In the wrist of a powered prosthesis, a gearmotor sits off the forearm's axis and turns the hand through a ring with internal teeth. Its stainless pinion has 13 teeth of module 0.7 and a 5 mm face, which stands 0.5 mm out of the ring's seat, and runs 10.85 mm from the wrist's axis. The ring is held in an aluminium spindle with a bore of 35 mm, 5 mm deep, and leads for the hand pass through the middle.

The hand should turn at about 78 degrees a second from the motor's 44 rpm, endlessly in both directions, with a peak of 2.2 N m at the wrist. Lubrication is a little grease at assembly. Two rings are needed a year.

The ratio comes first: 44 rpm to 78 degrees a second, or 13 rpm, is 3.4 to 1, and 44 teeth on a 13-tooth pinion also give the 10.85 mm centre distance.

I use phosphor bronze, which runs well on a stainless pinion with little grease. Hobs can't reach internal teeth, and a shaping cutter isn't worth buying for two rings, so the blank is turned and the teeth are wire-eroded straight through its 5 mm.

A full-height internal tooth would foul the flanks of so small a pinion, so I shorten the tips to 0.7 module. The gaps are cut 0.14 mm wide of nominal for backlash. At the peak the tooth force is 2.2 / 0.0154 = 143 N over the 4.5 mm where the faces overlap, roughly 80 to 100 MPa at the root.

Outside the tooth roots 1.27 mm of metal remains. The ring is 35.08 mm across and is pressed into the spindle, so it needs no screws.

The model, in CadQuery:

```python
"""Wrist ring gear. z is the wrist's axis, measured from the elbow's axis toward the hand: the seat's mouth is at 182 and its floor at 187."""

import math
import cadquery as cq


def polar(radius, angle):
    return (radius * math.cos(math.radians(angle)), radius * math.sin(math.radians(angle)))


BACKLASH = 0.1
WRIST_MODULE = 0.7
RING_TEETH = 44
RING_RADIUS = 17.54
MOUTH, FLOOR = 182, 187


def tooth_half(module, teeth, backlash, r):
    """Half the angle of an involute tooth of 20 degrees, at the radius r."""
    pitch_r, pressure = module * teeth / 2, math.radians(20)
    roll = math.acos(min(pitch_r * math.cos(pressure) / r, 1))
    return math.degrees((math.pi * module / 2 - backlash) / (2 * pitch_r) + math.tan(pressure) - pressure - math.tan(roll) + roll)


def ring_gear_gap():
    """The toothed opening, with one involute tooth centred on +x."""
    backlash = -2 * BACKLASH * WRIST_MODULE
    pitch_r = WRIST_MODULE * RING_TEETH / 2
    low, high = pitch_r - 0.7 * WRIST_MODULE, pitch_r + 1.25 * WRIST_MODULE
    radii = (low, (low + high) / 2, high)
    halves = [tooth_half(WRIST_MODULE, RING_TEETH, backlash, r) for r in radii]

    gap = cq.Workplane("XY", origin=(0, 0, MOUTH))
    for k in range(RING_TEETH):
        middle = 360 * k / RING_TEETH
        up = [polar(r, middle - half) for r, half in zip(radii, halves)]
        down = [polar(r, middle + half) for r, half in zip(radii, halves)]
        gap = gap.lineTo(*up[0]) if k else gap.moveTo(*up[0])
        gap = gap.threePointArc(up[1], up[2]).lineTo(*down[2]).threePointArc(down[1], down[0])
    return gap.close().extrude(FLOOR - MOUTH)


result = (
    cq.Workplane("XY", origin=(0, 0, MOUTH))
    .circle(RING_RADIUS)
    .extrude(FLOOR - MOUTH)
    .faces(">Z")
    .edges()
    .chamfer(0.3)
    .cut(ring_gear_gap())
)
```
